The rear of a robot's cast base stands 10 mm clear of the floor and is open from below. Cables and a hose run inside. This part closes the opening after they are laid.

- Datum: a point on the base's centre line, on its downward face; x points to the rear.
- The base has four M6 threads at x = -100 and 110, y = ±404.
- Side walls to be covered: from y = ±411 to ±424. A cross wall runs from x = 130 to 144. None crosses at the front: at x = -170 the side walls step down to the floor, and the room inside runs on forward.
- Room: x from -170 to 174, y within ±424, and 10 mm down to the floor, screw heads included.
- Load: its own weight. It must not touch the floor.
- Dust and oil mist outside; removable for service.
- 1,000 a year.

Height decides this part. An M6 cap head is 6 mm high, so with 10 mm to the floor a 5 mm plate would already touch. I take 3 mm S235 sheet, which leaves 1 mm under the heads.

The plate is 330 x 844 mm and overlaps each side wall by 11 mm. On four corner screws alone it would sag by about 2.7 mm under its own weight over the 808 mm between them (5 x 231 N/m² x 0.808⁴ / (384 x 472 N m)), and open a slit of that height at the cross wall. So it has two more screws at y = 0, which halve the span and keep the slits at its front and at the cross wall under 0.2 mm (2.7 / 2⁴). 7 mm are free beneath it.

It is a flat outline with six 6.6 mm holes and 6 mm corner radii, so laser cutting makes it in one step, with no tool to pay for. No bends are needed. Black powder coat keeps off rust from the damp side near the floor.

The plate can't keep dust and oil mist out by itself. Without a wall at the front they pass under it and up past its front edge, through a gap 7 mm high and 822 mm wide. So I ask the base's designer for a cross bar in the casting, 25 mm up from the datum, which passes below the cables and the hose. It reaches from x = -190, where it runs into the bosses of two floor bolts, to -140. Ahead of x = -170 the bar stands on the floor, as the side walls do; behind that it is milled level with the datum, and the plate's front edge laps it by 24 mm. The plate itself stays off the floor. For the two screws at y = 0 I ask for M6 threads 15 mm deep, one up into the bar at x = -150 and one up into the cross wall at x = 137. A bead of non-setting sealant on the faces that the plate lies against closes what is left.

The plate comes off for service once the robot is unbolted and set on a stand. Where the robot stands, no key reaches the screws and they have no way out, with 1 mm under the heads. But there the opening would serve nobody: the only way to it is the 10 mm under the base, and a hand is some 30 mm thick. Service on the spot has to go through the connector plate's window in the cross wall, 290 x 104 mm.

The part in build123d (millimetres):

```python
"""Floor plate. The origin is the brief's datum and z points down: the face at z = 0 lies against the base, the one at z = 3 looks at the floor."""

import math
from dataclasses import dataclass, replace
from build123d import *

PITCH = {3: 0.5, 4: 0.7, 5: 0.8, 6: 1, 8: 1.25, 10: 1.5, 12: 1.75, 16: 2, 20: 2.5, 24: 3}
CLEARANCE = {3: 3.4, 4: 4.5, 5: 5.5, 6: 6.6, 8: 9, 10: 11, 12: 13.5, 16: 17.5, 24: 26}
HEAD = {3: 5.5, 4: 7, 5: 8.5, 6: 10, 8: 13, 10: 16, 12: 18, 16: 24, 24: 36}
WAYS = {"+X": (1, 0, 0), "-X": (-1, 0, 0), "+Y": (0, 1, 0), "-Y": (0, -1, 0), "+Z": (0, 0, 1), "-Z": (0, 0, -1)}
HERE = Location()


def on(way, x=0, y=0, z=0, turn=0):
    """A place whose z points that way; its x is the global x (y, where the way is along x)."""
    return Plane((x, y, z), x_dir=(0, 1, 0) if way[1] == "X" else (1, 0, 0), z_dir=WAYS[way]).location * Rot(0, 0, turn)


def up(place, height):
    return place * Pos(0, 0, height)


def spots(place, points):
    return [place * Pos(*point) for point in points]


def mirrored(half):
    """The corners of an outline that is symmetric about its first axis."""
    return half + [(p[0], -p[1], *p[2:]) for p in reversed(half) if p[1]]


def oblong(x0, x1, y0, y1, radius=0):
    return [(x0, y0, radius), (x1, y0, radius), (x1, y1, radius), (x0, y1, radius)]


def stretches(corners):
    """Lines and arcs (start, end, point on the arc, signed radius) round corners (x, y, size): a size over 0 rounds, one under 0 chamfers."""
    turns = []
    for before, corner, after in zip(corners[-1:] + corners, corners, corners[1:] + corners[:1]):
        at, size = complex(*corner[:2]), corner[2] if len(corner) > 2 else 0
        back, ahead = (way / abs(way) for way in (complex(*before[:2]) - at, complex(*after[:2]) - at))
        if size > 0:
            half = math.acos((ahead / back).real) / 2
            reach, middle = size / math.tan(half), at + (back + ahead) / abs(back + ahead) * size * (1 / math.sin(half) - 1)
            turns.append((at + back * reach, at + ahead * reach, middle, math.copysign(size, -(ahead / back).imag)))
        else:
            turns.append((at - back * size, at - ahead * size, None, 0))
    path = [part for turn, then in zip(turns, turns[1:] + turns[:1]) for part in (turn, (turn[1], then[0], None, 0))]
    return [(*[None if p is None else (p.real, p.imag) for p in part[:3]], part[3]) for part in path if abs(part[1] - part[0]) > 1e-6]


def edges_of(path):
    return [Edge.make_three_point_arc(a, middle, b) if radius else Edge.make_line(a, b) for a, b, middle, radius in path]


def figure(corners, place=HERE):
    """The sketch inside those corners."""
    with BuildSketch() as sketch:
        with BuildLine():
            add(edges_of(stretches(corners)))
        make_face()
    face = sketch.face()
    return place * (face if face.normal_at().Z > 0 else -face)


def swept_round(profile):
    return Solid.revolve(Face(Wire.make_polygon([(r, 0, z) for r, z in profile])), 360, Axis.Z)


@dataclass
class Holes:
    """Holes that go down from their places. kind: drill, tap or ream; spot: (diameter, height) of a spot face or counterbore; sink: of a countersink; onward: a passage behind a thread; fine: its pitch, if not coarse."""
    places: list
    d: float
    depth: float
    kind: str = "drill"
    through: bool = False
    spot: tuple = None
    sink: float = 0
    onward: float = 0
    fine: float = 0

    @property
    def pitch(self):
        return self.fine or PITCH[self.d]

    @property
    def core(self):
        return round(self.d - self.pitch + 0.001, 1) if self.kind == "tap" else self.d - 0.2 if self.kind == "ream" else self.d

    @property
    def drilled(self):
        return self.depth + self.onward + (0 if self.through else 2 * self.pitch if self.kind == "tap" else 0.6 if self.kind == "ream" else 0)

    def within(self, place):
        return replace(self, places=[place.inverse() * p for p in self.places])

    def only(self, *numbers):
        return replace(self, places=[self.places[k] for k in numbers])

    def tools(self):
        r, core = self.d / 2, self.core / 2
        top = [(0, self.spot[1]), (self.spot[0] / 2, self.spot[1]), (self.spot[0] / 2, 0), (r, 0)] if self.spot else [(0, 0.5), (r, 0.5)]
        if self.sink:
            top = [(0, 0), (self.sink / 2, 0), (r, r - self.sink / 2)]
        below = [(core, -self.depth), (core, -self.drilled)] if self.drilled > self.depth else []
        tool = swept_round([*top, (r, -self.depth), *below, (0, -self.drilled - (0 if self.through else core / math.tan(math.radians(59))))])
        return [place * tool for place in self.places]


@dataclass
class Screws:
    """A set of socket screws: the places of their heads, their size, and the grip that they pass before their thread."""
    places: list
    d: int
    length: int
    grip: float
    sunk: bool = False

    def clear(self, spot=0, past=0.5):
        return Holes(self.places, CLEARANCE[self.d], self.grip + past, through=True, spot=(HEAD[self.d] + 2, spot) if spot else None, sink=2.24 * self.d * self.sunk)

    def tapped(self, through=0):
        return Holes([up(p, -self.grip) for p in self.places], self.d, through or math.ceil(self.length - self.grip + 2 * PITCH[self.d]), "tap", bool(through))

    @property
    def name(self):
        return f"{'ISO10642' if self.sunk else 'ISO4762'} M{self.d}x{self.length}"


def machine(*features):
    """Cuts faces, seats and holes from the part that is being built."""
    add([tool for feature in features for tool in feature.tools()], mode=Mode.SUBTRACT, clean=False)


HOOD_UNDER = 10
FLOOR_PLATE = on("-Z", 560, 0, HOOD_UNDER)
FLOOR_PLATE_SCREWS = Screws(spots(up(FLOOR_PLATE, 3), mirrored([(-150, 0), (-100, 404), (110, 404), (137, 0)])), 6, 16, 3)  # those at y = 0 hold the plate up to the base's cross bar and cross wall
SHEET = 3

with BuildPart() as part:
    extrude(figure(oblong(-164, 166, -422, 422, 6)), SHEET)
    machine(FLOOR_PLATE_SCREWS.clear().within(FLOOR_PLATE))

result = part.part
```
